A drone's spray tank stands on its own support, and four of these keep it from rocking between two side tubes. Each fills the space between the tank's flat side and a level tube, 25 mm outside, whose axis is 35 mm away. An M5 screw runs through the tube into a brass insert, 12 mm across and flush with the tank's side. The tank is soft plastic and holds 20 kg; a 1 g sideways landing pushes about 100 N through each of the two saddles on that side, and a 3 g landing loads each of the four downward with about 60 N. They get wet with chemical, and 12,000 are needed a year.

The screw should clamp brass to tube and leave the soft tank wall alone. So a central boss, 12 mm across like the insert, runs straight from one to the other, with a 5.5 mm hole for the M5. Round it stands an outer wall 26 mm across at the tank, which spreads sideways pushes over more of the tank's side.

The outer end is cut to the tube's 25 mm and reaches 7.5 mm up its flanks, so the saddle can't turn or slip while the screw goes in. I mould it in glass-filled nylon. The space between boss and wall is hollow down to a 2.5 mm floor, which avoids a thick lump that would sink and gives a simple two-part mould.

CAD program (build123d, mm):

```python
"""Tank saddle."""

import math
from build123d import *

CUT = Mode.SUBTRACT
DRAFT = 1
BORE_DRAFT = 0.6
CLEAR = {2.9: 3.4, 3: 3.4, 4: 4.5, 5: 5.5, 6: 6.6, 8: 8.4}  # clearance holes by screw
WALL = 2.5
GEAR_D = 25
SKID_X = 345
SKID_SLEEVE_D = 42
SKID_Z = SKID_SLEEVE_D / 2
LEG_LEAN = 18.5
BRACE_Z = 305
BRACE_RUN = (BRACE_Z - SKID_Z) / math.cos(math.radians(LEG_LEAN))
BRACE_X = SKID_X - BRACE_RUN * math.sin(math.radians(LEG_LEAN))
TANK_HALF = 215
INSERT_D = 12
SADDLE_D = 26


def tan(degrees):
    return math.tan(math.radians(degrees))


def peg(start, way, diameter, length, draft=0, mode=Mode.ADD):
    """A round boss or hole from a point along a direction, narrowing by its draft."""
    with Locations(Plane(start, z_dir=way).location):
        if draft:
            Cone(diameter / 2, diameter / 2 - length * tan(draft), length, align=ON_END, mode=mode)
        else:
            Cylinder(diameter / 2, length, align=ON_END, mode=mode)


ON_END = (Align.CENTER, Align.CENTER, Align.MIN)
ORIGIN = Vector(0, 0, 0)
Y = Vector(0, 1, 0)
Z = Vector(0, 0, 1)

reach = BRACE_X - TANK_HALF
with BuildPart() as part:
    peg(ORIGIN, Z, SADDLE_D, reach - 5, DRAFT)
    peg(Z * WALL, Z, SADDLE_D - 2 * WALL - 0.5, reach, -BORE_DRAFT, CUT)
    peg(ORIGIN, Z, INSERT_D, reach - 5, BORE_DRAFT)
    peg((0, -SADDLE_D, reach), Y, GEAR_D, 2 * SADDLE_D, mode=CUT)
    peg(ORIGIN, Z, CLEAR[5], reach, -BORE_DRAFT, CUT)

result = part.part
```
